This shaft carries a 660 mm grinding wheel at 1043 rpm in abrasive dust. Distances run from the face where the wheel's backing plate seats, which has a 100 mm bore and six M12 screws on 140 mm. A bearing cap begins at 27 mm, and its six M8 screws on 160 mm, with 13 mm heads, must be reachable from the wheel's end. A 95 mm shaft seal runs at 33 to 45 mm, two 80 mm bearings sit at 51 to 103 mm before an M80 x 2 locknut, and a 70 mm bearing at 903 to 927 mm. A spacer leads on to a pulley of 60 mm bore at 1060 to 1130 mm, which drives the shaft through an 18 x 11 x 63 mm parallel key. The assembled unit is withdrawn tail first through a 180 mm bore. At the wheel's face, 120 mm ahead, 2.5 kN of thrust acts at 215 mm radius with 350 N of drag; 40 a year.

Off-centre thrust bends this shaft behind its front bearings. There the 77 mm shank sees about 2500 x 215 / (π x 77³ / 32) = 12 N/mm², so strength is ample.

Diameters fall from nose to tail, and all bearings go on from the tail. The 77 mm shank lets the locknut and the 80 mm bearings pass.

The nose flange is 176 mm, to follow the unit through the 180 mm bore, and 25 mm thick, 2 mm short of the cap. Six notches 15 mm wide let the cap's screw heads through.

At the tail the shaft ends at 1128 mm, 2 mm inside the pulley. One M16 screw with a washer thus clamps pulley, spacer and bearing against a shoulder.

I turn it from quenched and tempered 42CrMo4 bar. At about 30 HRC that is too soft under the seal, where grit would groove it at π x 0.095 x 1043 / 60 = 5.2 m/s, so the 95 mm seal track is induction hardened to 55 HRC before it is ground. The seats are ground between centres, so that they share one axis, and the shaft is balanced.

CAD program (build123d, mm):

```python
"""Upper spindle. Each ground seat and the thread end in a relief.

The face where the backing plate seats is at z = -490, and z runs toward the tail.
"""

import math
from typing import NamedTuple
from build123d import *

X = Vector(1, 0, 0)
Y = Vector(0, 1, 0)
Z = Vector(0, 0, 1)
HERE = Location()
FLIP = Rot(0, 180, 0)
CUT = Mode.SUBTRACT
K5 = 0.01
P9 = 0.03
SLIP = 0.02
WHEEL_T = 90
WHEEL_Y = 175
BACKING_T, PILOT_D, PILOT_H, NOSE_T = 30, 100, 12, 25
WORK_Z = 990
SPRING_L = 80
SLIDE_L = 420
QUILL_D = 180
QUILL_END = SLIDE_L + 25
CAP_T = 16
SPIGOT = 8
PULLEY_Z = 570
PULLEY_W = 70
PULLEY_SEAT = 60
FEED_X = 318
FEED_Y = 200
SHELF_T = 25
NOSE_BEARING = (80, 140, 26)
TAIL_BEARING = (70, 125, 24)
NOSE_SEAL = (95, 120, 12)
TAIL_SEAT = QUILL_END - SPIGOT - TAIL_BEARING[2]
SHANK_D = 77


class Thread(NamedTuple):
    d: float
    span: tuple
    pitch: float


class Head(NamedTuple):
    name: str
    frame: Location
    reach: float  # from the wheel's face to the origin
    advance: float
    retreat: float
    shelf: float

    @property
    def nose(self):
        return WHEEL_T + BACKING_T - self.reach

    @property
    def quill(self):
        return self.nose + NOSE_T + 2 + CAP_T

    @property
    def seat(self):
        return self.quill + SPIGOT

    @property
    def shoulder(self):
        return self.seat + 2 * NOSE_BEARING[2]

    @property
    def thread(self):
        return Thread(NOSE_BEARING[0], (self.shoulder + 3, self.shoulder + 21), 2)

    @property
    def way(self):
        return -self.advance - 5, SLIDE_L + self.retreat + 25

    @property
    def feed(self):
        return self.frame * Pos(FEED_X, FEED_Y, self.shelf + SHELF_T)


UPPER_REACH = 610
UPPER = Head("upper", Pos(0, WHEEL_Y, WORK_Z + SPRING_L + UPPER_REACH), UPPER_REACH, 120, 230, 400)
PITCH = {3: 0.5, 4: 0.7, 5: 0.8, 6: 1, 8: 1.25, 10: 1.5, 12: 1.75, 16: 2}
KEYS = {15: (5, 5, 3), 18: (6, 6, 3.5), 42: (12, 8, 5), 50: (14, 9, 5.5), 60: (18, 11, 7)}
KEY_SEATS = {d: (width - P9, *rest) for d, (width, *rest) in KEYS.items()}  # tight, for drives that jog and reverse


def along(at, way):
    return Plane(origin=at, z_dir=way).location


def circle_of(d, count, z=0, start=0):
    turns = [math.radians(start + 360 * k / count) for k in range(count)]
    return [(d / 2 * math.cos(t), d / 2 * math.sin(t), z) for t in turns]


def outline(*corners):
    """A polygon; a third number rounds that corner."""
    with BuildSketch() as sketch:
        Polygon(*[c[:2] for c in corners], align=None)
        for c in corners:
            if len(c) > 2:
                fillet(sketch.vertices().sort_by_distance((c[0], c[1], 0))[0], c[2])
    return sketch.sketch


def slot(a, b, width):
    with BuildSketch() as sketch:
        SlotCenterPoint(((a[0] + b[0]) / 2, (a[1] + b[1]) / 2), b, width)
    return sketch.sketch


def prism(sketch, axis, span, mode=Mode.ADD, frame=HERE):
    """Extrudes a sketch in (y, z), (x, z) or (x, y) along the third axis, over the span."""
    plane, way = {"x": (Plane.YZ, X), "y": (Plane.XZ, Y), "z": (Plane.XY, Z)}[axis]
    start = frame * Pos(way * min(span)) * plane.location
    extrude(sketch.moved(start), amount=max(span) - min(span), dir=(frame * Pos(way)).position - frame.position, mode=mode)


def turned(*profile, mode=Mode.ADD, frame=HERE):
    """Revolves corners (radius, z) about the frame's z."""
    revolve(outline(*profile).moved(frame * Plane.XZ.location), frame.z_axis, mode=mode)


def stepped(start, *steps, mode=Mode.ADD, frame=HERE, lead=0):
    """A shaft or bore along z from start, in steps of (diameter, end); a third number chamfers that shoulder, and lead both ends."""
    out, first, (last, end) = 1 if mode == CUT else -1, steps[0][0], steps[-1]
    wall = [(first / 2 + out * lead, start), (first / 2, start + lead)]
    for (d, z, *edge), (following, *_) in zip(steps, steps[1:]):
        r, then, c = d / 2, following / 2, sum(edge)
        wall += [(r, z - c), (r + out * c, z), (then, z)] if (then - r) * out > 0 else [(r, z), (then + out * c, z), (then, z + c)]
    wall += [(last / 2, end - lead), (last / 2 + out * lead, end)]
    turned((0, start), *dict.fromkeys(wall), (0, end), mode=mode, frame=frame)


def key(d, span, mode=Mode.ADD):
    """A round-ended key on the +x side of a shaft, or its seat."""
    width, height, depth = (KEY_SEATS if mode == CUT else KEYS)[d]
    prism(slot((0, span[0] + width / 2), (0, span[1] - width / 2), width), "x", (d / 2 - depth, d / 2 - depth + height), mode)


class Screws(NamedTuple):
    """A pattern of screws: where their heads bear, the way they point, and the thickness that they clamp."""
    standard: str
    d: int
    length: float
    grip: float
    way: Vector
    at: list

    def places(self, *frames):
        return [frame * along(p, -self.way) for frame in frames or [HERE] for p in self.at]

    def nuts(self, *frames):
        return [p * Pos(0, 0, -self.grip) * FLIP for p in self.places(*frames)]

    def threads(self, *frames):
        ends = [[tuple((p * Pos(0, 0, -z)).position) for z in (self.grip, self.length + 2)] for p in self.places(*frames)]
        return [{"male": False, "d": self.d, "pitch": PITCH[self.d], "from": a, "to": b} for a, b in ends]


def tapped(screws, *frames, depth=None):
    depth = depth or screws.length - screws.grip + 3 * PITCH[screws.d]
    with Locations(*[p * Pos(0, 0, -screws.grip - depth / 2) for p in screws.places(*frames)]):
        Cylinder(screws.d / 2, depth, mode=CUT)


CAP_SCREWS = Screws("ISO4762", 8, 20, 7, -Z, circle_of(160, 6, 7, 30))
NOSE_SCREWS = Screws("ISO4762", 12, 35, 17, Z, circle_of(140, 6, -17))
PULLEY_WASHER_T = 6
PULLEY_SCREW = Screws("DIN6921", 16, 35, PULLEY_WASHER_T, -Z, [(0, 0, PULLEY_Z + PULLEY_W + PULLEY_WASHER_T)])
PULLEY_KEY = (PULLEY_Z + 2, PULLEY_Z + 65)
NOTCH_W = 15
head = UPPER

nose, tail, shank, (run_out, thread_end) = NOSE_BEARING[0], TAIL_BEARING[0], SHANK_D, head.thread.span
with BuildPart() as part:
    stepped(head.nose - PILOT_H, (PILOT_D - 0.03, head.nose), (QUILL_D - 4, head.nose + NOSE_T, 1), (NOSE_SEAL[0], head.seat, 2), (nose - 0.6, head.seat + 3),
            (nose + K5, head.shoulder - 1, 0.5), (shank, run_out, 1), (nose, thread_end, 1.5), (shank, TAIL_SEAT), (tail - 0.6, TAIL_SEAT + 3),
            (tail + K5, PULLEY_Z - 2, 1), (PULLEY_SEAT - 0.6, PULLEY_Z + 1), (PULLEY_SEAT - SLIP, PULLEY_Z + PULLEY_W - 2), lead=1.5)
    key(PULLEY_SEAT, PULLEY_KEY, CUT)
    for x, y, _ in CAP_SCREWS.at:  # notches that let the nose cap's screws in
        prism(slot((x, y), (1.2 * x, 1.2 * y), NOTCH_W), "z", (head.nose, head.nose + NOSE_T), CUT)
    tapped(NOSE_SCREWS, Pos(0, 0, head.nose), depth=NOSE_T)
    tapped(PULLEY_SCREW)

result = part.part
```
